The power cable of a servo motor leaves forward along the flat top of its housing. Your part covers that exit, presses its seal down and holds the cable against an 80 N pull.

Origin: the cable's mouth, on the centre line, at the metal; y runs rearward.
- Jacket 6.4 mm, axis 5.6 mm up. A ring 8 mm across is crimped onto it from y = 4.4 to 7.4.
- Underneath, a silicone seal, 1.5 mm thick, is squeezed by 0.3 mm. It is 16.4 mm wide, reaches 4.4 mm round the earth screw, and fills the mouth for 3 mm.
- Three wires go down a 7 × 5 mm slot at (−1.7, 18.5).
- An earth screw with its lug stands at (5, 10.5), 4.2 mm high. The lug reaches back to y = 17.5, and the earth wire turns round behind it, as far as y = 23.4.
- M2 threads at (±10, 14.5), 3.3 mm deep.
- Grooves 0.8 mm wide and 0.6 mm deep run along the metal at x = ±10, ±11.5 and ±13.

The next housing starts at y = 25.5. Height is limited to 15 mm. Expect splashes and 100 °C metal. 20,000 a year.

Hot metal, live wires and a tugged cable suit flame-retardant nylon with 30% glass. The part is moulded upright, so that one core forms the whole underside.

The cover is 26 × 25 mm and 6 mm high, with a 12 mm wide arch along the cable that rises to 11.6 mm. The crimped ring lies between two ribs, about 1.0 and 1.2 mm thick, whose 6.6 mm opening passes the jacket but not the ring. On the earth screw's side the rear rib is cut away up to 4.5 mm; the rest of it still stops the ring. An 80 N pull shears the front rib along some 23 mm of root, at no more than 3.5 MPa. The ring presses about 0.85 mm from that root, which bends the rib at about 20 MPa; at 100 °C this nylon bears over 50 MPa.

Behind the ribs the room widens to 13.6 mm under a flat roof at 4.5 mm, which clears the earth screw. The arch above it gives the earth wire room to turn.

The underside rests on the metal at the screws, and the recess for the seal is 1.2 mm deep. That fixes the squeeze however hard the screws are tightened. The M2 heads sit in bores, 3.3 mm above the metal. The sides of the mouth lean 3°, because the mould's halves shut on each other there.

The model, in build123d:

```python
"""Power outlet."""

import math
from build123d import *

M2_CLEAR = 2.4
POWER_OUTLET_W = 26
POWER_OUTLET_L = 25
POWER_OUTLET_H = 6
POWER_AXIS, POWER_SCREW_X, POWER_SCREW_Y, POWER_SCREW_SEAT, POWER_SCREW_BORE = 5.6, 10, 14.5, 3.3, 4.2
EARTH_X, EARTH_Y, EARTH_ROOM_R, EARTH_ROOM_W = 5, 10.5, 3, 13.6  # the earth screw stands under the power outlet, beside the phases
OUTLET_H = 13
TUNNEL_W, OUTLET_WALL, MOULD_DRAFT = 9, 1.5, 1
SHUT_OFF = 3  # the sides of an outlet's openings lean so far, since the mould's halves shut on each other there
GASKET_LAND = 1.4
GASKET_T = 1.5
GASKET_SQUEEZE = 0.3
POWER_GASKET_W = EARTH_ROOM_W + 2 * GASKET_LAND
GRIP_L = 3
CRIMP_L = 3
RIB_T, RIB_PLAY = 1.4, 0.2
CRIMP_Y = GRIP_L + RIB_T
JACKET_END = CRIMP_Y + CRIMP_L
POWER_D = 6.4


def slope(degrees):
    return math.tan(math.radians(degrees))


def polar(r, degrees):
    return (r * math.cos(math.radians(degrees)), r * math.sin(math.radians(degrees)))


def arch(width, axis, y, lean=MOULD_DRAFT):
    """An arch that stands on z = 0 at y, with leaning legs that run into a round top about the cable's axis."""
    x, rise = polar(width / 2, lean)
    spring = axis + rise
    foot = x + spring * slope(lean)
    with BuildSketch(Plane.XZ.offset(-y)) as shape:
        with BuildLine():
            Polyline((x, spring), (foot, 0), (-foot, 0), (-x, spring))
            ThreePointArc((-x, spring), (0, axis + width / 2), (x, spring))
        make_face()
    return shape.sketch


def bay(width, axis, start, end, lean=MOULD_DRAFT):
    """A length of arched room under an outlet, with drafted ends."""
    with BuildPart() as room:
        extrude(arch(width, axis, start, lean), amount=end - start, dir=(0, 1, 0))
        with BuildSketch():
            with Locations((0, start)):
                Rectangle(2 * width, end - start, align=(Align.CENTER, Align.MIN))
        extrude(amount=OUTLET_H, taper=MOULD_DRAFT, mode=Mode.INTERSECT)
    return room.part


def outlet_tunnel(length, axis, cable, gasket):
    """The room under an outlet, open below and in front: a bay for the seal and one for the crimp ring, with ribs between that only the jacket passes."""
    bays = [bay(cable + RIB_PLAY, axis, -1, length - OUTLET_WALL), bay(TUNNEL_W, axis, -1, GRIP_L + RIB_PLAY, SHUT_OFF), bay(TUNNEL_W, axis, CRIMP_Y - RIB_PLAY, JACKET_END + RIB_PLAY)]
    with BuildPart() as tunnel:
        add(bays)
        with BuildSketch(Plane.XY.offset(GASKET_T - GASKET_SQUEEZE)):
            Rectangle(gasket + 2 * RIB_PLAY, 3 * length)
        extrude(amount=-GASKET_T, taper=-SHUT_OFF)
    return tunnel.part


def power_tunnel():
    """Behind the ribs it widens: the earth core turns round there, and the earth screw stands under the flat roof."""
    start, end = JACKET_END + RIB_T, POWER_OUTLET_L - OUTLET_WALL
    rooms = [outlet_tunnel(POWER_OUTLET_L, POWER_AXIS, POWER_D, POWER_GASKET_W), bay(TUNNEL_W, POWER_AXIS, start, end)]
    with BuildPart() as tunnel:
        add(rooms)
        with BuildSketch():
            with Locations((0, start)):
                Rectangle(EARTH_ROOM_W, end - start, align=(Align.CENTER, Align.MIN))
            with Locations((EARTH_X, EARTH_Y)):
                Circle(EARTH_ROOM_R + 0.1)
                Rectangle(EARTH_X, EARTH_ROOM_R + 0.1, align=(Align.MAX, Align.MAX))
        extrude(amount=POWER_OUTLET_H - OUTLET_WALL, taper=MOULD_DRAFT)
        with Locations((EARTH_X, EARTH_Y)):
            Cylinder(EARTH_ROOM_R + GASKET_LAND + RIB_PLAY, 2 * (GASKET_T - GASKET_SQUEEZE))
    return tunnel.part


front, tunnel = (Align.CENTER, Align.MIN), power_tunnel()
screws = [(side * POWER_SCREW_X, POWER_SCREW_Y) for side in (-1, 1)]
with BuildPart() as outlet:
    Box(2 * POWER_OUTLET_W, 3 * POWER_OUTLET_L, POWER_OUTLET_H, align=(Align.CENTER, Align.CENTER, Align.MIN))
    extrude(arch(TUNNEL_W + 2 * OUTLET_WALL, POWER_AXIS, -1), amount=POWER_OUTLET_L + 2, dir=(0, 1, 0))
    with BuildSketch():
        RectangleRounded(POWER_OUTLET_W, POWER_OUTLET_L, 1, align=front)
    extrude(amount=OUTLET_H, taper=MOULD_DRAFT, mode=Mode.INTERSECT)
    add(tunnel, mode=Mode.SUBTRACT)
    with BuildSketch():  # cored from below
        for start, end in ((OUTLET_WALL, EARTH_Y - OUTLET_WALL), (POWER_SCREW_Y + POWER_SCREW_BORE, POWER_OUTLET_L - OUTLET_WALL)):
            with Locations(*[(side * (POWER_SCREW_X + 0.5), start) for side in (-1, 1)]):
                RectangleRounded(2, end - start, 0.8, align=front)
    extrude(amount=POWER_OUTLET_H - OUTLET_WALL, taper=MOULD_DRAFT, mode=Mode.SUBTRACT)
    with Locations(*[(x, y, POWER_OUTLET_H) for x, y in screws]):
        Hole(POWER_SCREW_BORE / 2, POWER_OUTLET_H - POWER_SCREW_SEAT)
    with Locations(*screws):
        Cone(M2_CLEAR / 2, M2_CLEAR / 2 + 0.06, POWER_SCREW_SEAT, align=(Align.CENTER, Align.CENTER, Align.MIN), mode=Mode.SUBTRACT)

result = outlet.part
```
